We need the piece that turns a small motor's half turn into the lift of a laboratory balance. Take the motor's mounting face and shaft axis as datum. The shaft is 5 mm, 24 long, with a flat 0.5 deep from 9 to 24. The motor's bracket ends at 8. The balance's carrier rests on your piece with a flat aluminium roof that spans 13 to 28 along the shaft, in a pocket 38 wide centred on it. That roof must stand 8 above the axis when down and 16 when up, and stay there with the motor switched off. The weight is 14 N, or up to 25 N if something holds the pan down. The half turn takes 2 s, and the motor gives 0.3 N m at its set current. It runs dry, indoors, at 5 to 45 °C. We build 50 a year.

Heights of 8 and 16 over the axis are met by a plain round disc with its bore off centre: radius 12, throw 4. At both ends of the half turn the load passes straight through the shaft, so nothing turns it back when the current is off. In between, 25 N at 4 mm asks for 0.1 N m before friction, a third of what the motor has.

Acetal runs dry on aluminium, and a disc is quickly turned from rod. The eccentric bore and the thread are then made in a jig. The disc is 8 thick, which fits between the pocket's mouth and the shaft's end. It sweeps at most 16 to a side, so it clears the pocket by 3.

An M3 set screw holds it on the shaft's flat. Its hole opens at the rim, square to the throw, so the half turn can run wholly on the unbroken side.

CAD program (CadQuery, mm):

```python
"""Lift cam. Only the half opposite the set screw runs on the carrier.
The origin is the middle of the disc's face toward the motor, 14 from the motor's mounting face; the shaft's axis lies at x = -4, along z."""

import cadquery as cq

LEAD_IN = 0.4
PRESS = 0.02
CAM_D = 24
CAM_T = 8
CAM_THROW = 4
MOTOR_SHAFT = 5

bore = MOTOR_SHAFT + PRESS

cam = (
    cq.Workplane("XY")
    .circle(CAM_D / 2)
    .extrude(CAM_T)
    .edges("%CIRCLE")
    .chamfer(LEAD_IN)
)

# Shaft bore, with its lead-in on the face away from the motor
cam = (
    cam.faces(">Z")
    .workplane(origin=(-CAM_THROW, 0, CAM_T))
    .cskHole(bore, bore + 2 * LEAD_IN, 90)
)

# M3 set screw, from the rim into the bore
set_screw = (
    cq.Workplane("XZ", origin=(-CAM_THROW, 0, CAM_T / 2))
    .circle(3 / 2)
    .extrude(-CAM_D / 2)
)
cam = cam.cut(set_screw)

result = cam
```
